This part carries two sensor magnets on the tail of a servo motor's shaft. Distances run back from the rear bearing's inner ring, which it must also clamp. The tail is 9.98 mm across and ends at 22 mm with an M4 thread. A 2.5 mm pin at 4 mm stands up to 7.5 mm from the axis and sets the angle. A wall with a 20 mm hole surrounds the tail from 2 to 4.5 mm. The speed magnet, 19 x 26 x 8, lies from 13.5 to 21.5 mm; the position magnet, 16 x 25 x 3, from 26 to 29 mm. Each is glued on by a bore with a flat, 8.75 and 6.5 mm from the axis, in line with the pin. Neither field may disturb the other's sensors. A circuit board starts at 32 mm; a 10 mm hole in its middle leaves room for the head of an M4 screw. Speed is 3000 rpm, heat 110 °C, volume 5,000 a year.

The two magnets are only 4.5 mm apart, so the metal between them has to be a magnetic screen. That calls for steel. Free-cutting 11SMnPb30 turns quickly, and one piece keeps both magnets true to the shaft.

The hub is 29 mm long. Its 17 mm nose passes the 20 mm hole and presses on the bearing's inner ring. The 10 mm bore ends 3 mm behind the shaft's tail, so an M4 screw through the 4 mm floor pulls the hub onto the bearing and not onto the shaft's end. A slot 2.55 mm wide takes the pin with 0.05 mm of play, and leaves 1 mm beyond it so that the pin never stops the hub short.

A 25 mm collar fills the space between the magnets. Their seats are 0.1 mm under the bores for glue, with flats milled in line with the slot, so neither magnet can go on at a wrong angle.

The model, in build123d:

```python
"""Feedback hub. The slot for the shaft's pin and the flats for both magnets all lie on +y.

z = 0 is the hub's rear end and z points to the bearing, whose inner ring is at z = 29.
The names in _X and the pin's x are places along the shaft from the motor's flange face, where that ring is at -144.
"""

from build123d import *

SHIELD_L = 25.5
HOUSING_L = 120
HOUSING_X = -SHIELD_L
REAR_X = HOUSING_X - HOUSING_L
GLUE = 0.05
M4_CLEAR = 4.5
SPRING_ROOM = 2
SPRING_SEAT = -0.5
REAR_BEARING_X = REAR_X + SPRING_SEAT + SPRING_ROOM
SHEET_T = 0.5
NECK_D = 17
TAIL_D = 10
TIMING_PIN = (2.5, 6, 0.5)  # ISO 8752 spring pin: diameter, length, wall
HUB_PIN = dict(x=-148, deep=3.5, play=0.05)  # the pin's place along the shaft, the depth of its hole and its play in the slot
TACHO = dict(outside=50, bore=27, opening=1.2, lip=14.2, bottom=21, tooth=1.8, sheets=20)
TACHO_L = TACHO["sheets"] * SHEET_T
TACHO_REAR_X = -166.5
TACHO_MAGNET = (19, 26, 0.8 * TACHO_L)
TACHO_MAGNET_X = TACHO_REAR_X + (TACHO_L - TACHO_MAGNET[2]) / 2
HALL_MAGNET = (16, 25, 3)
TACHO_FLAT, HALL_FLAT = 8.75, 6.5  # from the axis to the flat in each magnet's bore, which lies under the middle of a north pole
HUB_L = 29
HUB_X = REAR_BEARING_X - HUB_L
HUB_NOSE_D = NECK_D
HUB_SCREEN_D = 25
HUB_FLOOR = 4


def rounded(points, plane=Plane.XY):
    """A closed outline through (x, y) or (x, y, corner radius)."""
    with BuildSketch(plane) as outline:
        Polygon(*[p[:2] for p in points], align=None)
        for x, y, radius in (p for p in points if len(p) > 2):
            fillet(outline.vertices().sort_by_distance((x, y, 0))[0], radius)
    return outline.sketch


def turned(points):
    """Half a section through the z axis, for revolve."""
    return rounded(points, Plane.XZ)


HUB_SCREEN = (HALL_MAGNET[2], TACHO_MAGNET_X - HUB_X)
HUB_NOSE = [(HUB_NOSE_D / 2 - 0.3, HUB_L), (HUB_NOSE_D / 2, HUB_L - 0.3), (HUB_NOSE_D / 2, HUB_SCREEN[1] + TACHO_MAGNET[2] + 1),
            (TACHO_MAGNET[0] / 2 - 0.5, HUB_SCREEN[1] + TACHO_MAGNET[2] + 1), (TACHO_MAGNET[0] / 2 - GLUE, HUB_SCREEN[1] + TACHO_MAGNET[2] + 0.5), (TACHO_MAGNET[0] / 2 - GLUE, HUB_SCREEN[1]),
            (HUB_SCREEN_D / 2 - 0.3, HUB_SCREEN[1]), (HUB_SCREEN_D / 2, HUB_SCREEN[1] - 0.3), (HUB_SCREEN_D / 2, HUB_SCREEN[0])]
HUB_BACK = [(HALL_MAGNET[0] / 2 - 0.4, 0), (HALL_MAGNET[0] / 2 - GLUE, 0.4), (HALL_MAGNET[0] / 2 - GLUE, HUB_SCREEN[0])]
HUB_BORE = [(TAIL_D / 2 + 0.5, HUB_L), (TAIL_D / 2, HUB_L - 0.5), (TAIL_D / 2, HUB_FLOOR), (M4_CLEAR / 2, HUB_FLOOR), (M4_CLEAR / 2, 0)]
HUB_FLATS = [(HALL_FLAT - GLUE, 0, HUB_SCREEN[0]), (TACHO_FLAT - GLUE, HUB_SCREEN[1], HUB_L)]  # height, from, to
HUB_SLOT = dict(wide=TIMING_PIN[0] + HUB_PIN["play"], end=HUB_PIN["x"] - HUB_X - 1)  # end: the centre of its round end

with BuildPart() as hub:
    revolve(turned(HUB_NOSE + HUB_BACK[::-1] + HUB_BORE[::-1]), Axis.Z)
    for height, start, end in HUB_FLATS:
        with Locations((0, height, start)):
            Box(HUB_SCREEN_D, HUB_SCREEN_D, end - start, align=(Align.CENTER, Align.MIN, Align.MIN), mode=Mode.SUBTRACT)
    with BuildSketch(Plane.ZX):
        with Locations((HUB_L, 0)):
            SlotCenterToCenter(2 * (HUB_L - HUB_SLOT["end"]), HUB_SLOT["wide"])
    extrude(amount=HUB_NOSE_D, mode=Mode.SUBTRACT)

result = hub.part
```
